- A strut that keeps a switch's flat spring taut, so that its contact snaps.
- Datum: top face of that spring, z = 0; x along it, centreline y = 0.
- Contact rivet: 2.6 mm shank at x = 12.5 clamps this part on the spring, which is 8 mm wide up to x = 10.2, then narrows to 5 mm and ends at x = 15.3.
- Seat: a 120 degree notch, opening toward the contact, root at x = 3.9, z = 0.55, in a brass post 0.8 mm thick.
- Thrust between seat and rivet: 18 N, kept nearly constant through small wear.
- Motion: the contact end rises 0.35 mm and the seated end rocks about 2 degrees.
- Moulded ceiling at z = 2.7.
- 10,000 switchings or more.
- 300,000 a year.

Thrust that survives wear needs a soft strut, so this one is bowed. I use stainless spring steel 301, 0.15 mm thick and 7 mm wide, stamped from hard strip and bent across the rolling direction. It is formed flatter than it sits, which makes it 0.2 mm longer when free. That is its preload. The program draws it seated, so the forming tool must not copy that shape: free, it bends 17.5 degrees at the knee instead of 22, and 45 at the crown instead of 57.

From the flat under the rivet it rises at 22 degrees and comes down to the seat at 35 degrees, with 1.5 mm inside radii. The bow stays below the ceiling. I estimate about 1000 MPa at 18 N, which is why soft stainless won't do.

The end narrows to 2.4 mm. Because it arrives at a slant, only its upper corner touches the notch's root. The end face clears the lower flank by 5 degrees and the top face clears the upper one by 25, so it rocks as a knife edge. The rivet end tapers to the spring's 5 mm.

CAD program (FreeCAD, mm):

```python
"""Tongue. A bowed steel strut under the moving contact's rivet, which pushes with 18 N and sees 1000 MPa.
Its end comes down at a slant, so that one corner rocks in the root of the notch as a knife edge, clear of both flanks.
Drawn as it sits, under load. Free, the knee is 4.5 degrees flatter and the crown 12, which makes it 0.2 longer."""

import FreeCAD as App
import Part
from FreeCAD import Vector
from math import cos, radians, sin, tan

RIVET_X = 12.5
HORN_X = -0.5
BAR_LEFT = -15.5
BLADE_T = 0.2
BLADE_W = 8
ROOT_W = 5
BLADE_TIP = 15.3
TONGUE_T, TONGUE_W, TONGUE_TIP_W, TONGUE_X, TONGUE_BEND, BOW_UP, BOW_DOWN = 0.15, 7, 2.4, 10, 1.5, 22, 35
EDGE_X = 3.9
EDGE_RISE = 0.65
CONTACT_HOLE = 2.6

BLADE_SIDE = [(BAR_LEFT, ROOT_W / 2), (HORN_X - 3.5, ROOT_W / 2), (HORN_X - 1, BLADE_W / 2), (TONGUE_X + 0.2, BLADE_W / 2), (TONGUE_X + 1.7, ROOT_W / 2), (BLADE_TIP, ROOT_W / 2)]
TONGUE_SIDE = [(EDGE_X, TONGUE_TIP_W / 2), (EDGE_X + 0.6, TONGUE_TIP_W / 2), (EDGE_X + 1.2, TONGUE_W / 2), (TONGUE_X + 0.7, TONGUE_W / 2), *BLADE_SIDE[-2:]]
RISE, FALL = tan(radians(BOW_UP)), tan(radians(BOW_DOWN))
END_X, END_Z = EDGE_X + TONGUE_T / 2 * sin(radians(BOW_DOWN)), EDGE_RISE - BLADE_T / 2 - TONGUE_T / 2 * cos(radians(BOW_DOWN))
BOW_RUN = ((TONGUE_X - END_X) * FALL + END_Z - TONGUE_T / 2) / (RISE + FALL)
TONGUE_PATH = [(BLADE_TIP, TONGUE_T / 2), (TONGUE_X, TONGUE_T / 2), (TONGUE_X - BOW_RUN, TONGUE_T / 2 + BOW_RUN * RISE), (END_X, END_Z)]

# From the middle of the sheet to its upper face, at each point of the path
CROWN_TILT = radians(BOW_UP - BOW_DOWN) / 2
CROWN_MITRE = TONGUE_T / 2 / cos(radians(BOW_UP + BOW_DOWN) / 2)
TO_FACE = [
    (0, TONGUE_T / 2),
    (TONGUE_T / 2 * tan(radians(BOW_UP) / 2), TONGUE_T / 2),
    (CROWN_MITRE * sin(CROWN_TILT), CROWN_MITRE * cos(CROWN_TILT)),
    (-TONGUE_T / 2 * sin(radians(BOW_DOWN)), TONGUE_T / 2 * cos(radians(BOW_DOWN))),
]
UPPER = [(x + dx, z + dz) for (x, z), (dx, dz) in zip(TONGUE_PATH, TO_FACE)]
LOWER = [(x - dx, z - dz) for (x, z), (dx, dz) in zip(TONGUE_PATH, TO_FACE)]


def prism(points, direction):
    return Part.Face(Part.makePolygon(points + points[:1])).extrude(direction)


def bend_edge(solid, point):
    middle = Vector(point[0], 0, point[1])
    return min(solid.Edges, key=lambda edge: edge.CenterOfMass.distanceToPoint(middle))


# The bent strip: inside radius TONGUE_BEND, outside radius one thickness more
strip = prism([Vector(x, -TONGUE_W / 2, z) for x, z in UPPER + LOWER[::-1]], Vector(0, TONGUE_W, 0))
strip = strip.makeFillet(TONGUE_BEND, [bend_edge(strip, UPPER[1]), bend_edge(strip, LOWER[2])])
strip = strip.makeFillet(TONGUE_BEND + TONGUE_T, [bend_edge(strip, LOWER[1]), bend_edge(strip, UPPER[2])])

# The outline from above, with the hole for the contact
outline = prism(
    [Vector(x, -y, 0) for x, y in TONGUE_SIDE] + [Vector(x, y, 0) for x, y in TONGUE_SIDE[::-1]],
    Vector(0, 0, TONGUE_W),
)
outline = outline.cut(Part.makeCylinder(CONTACT_HOLE / 2, TONGUE_W, Vector(RIVET_X, 0, 0)))

result = strip.common(outline)
Part.show(result)
```
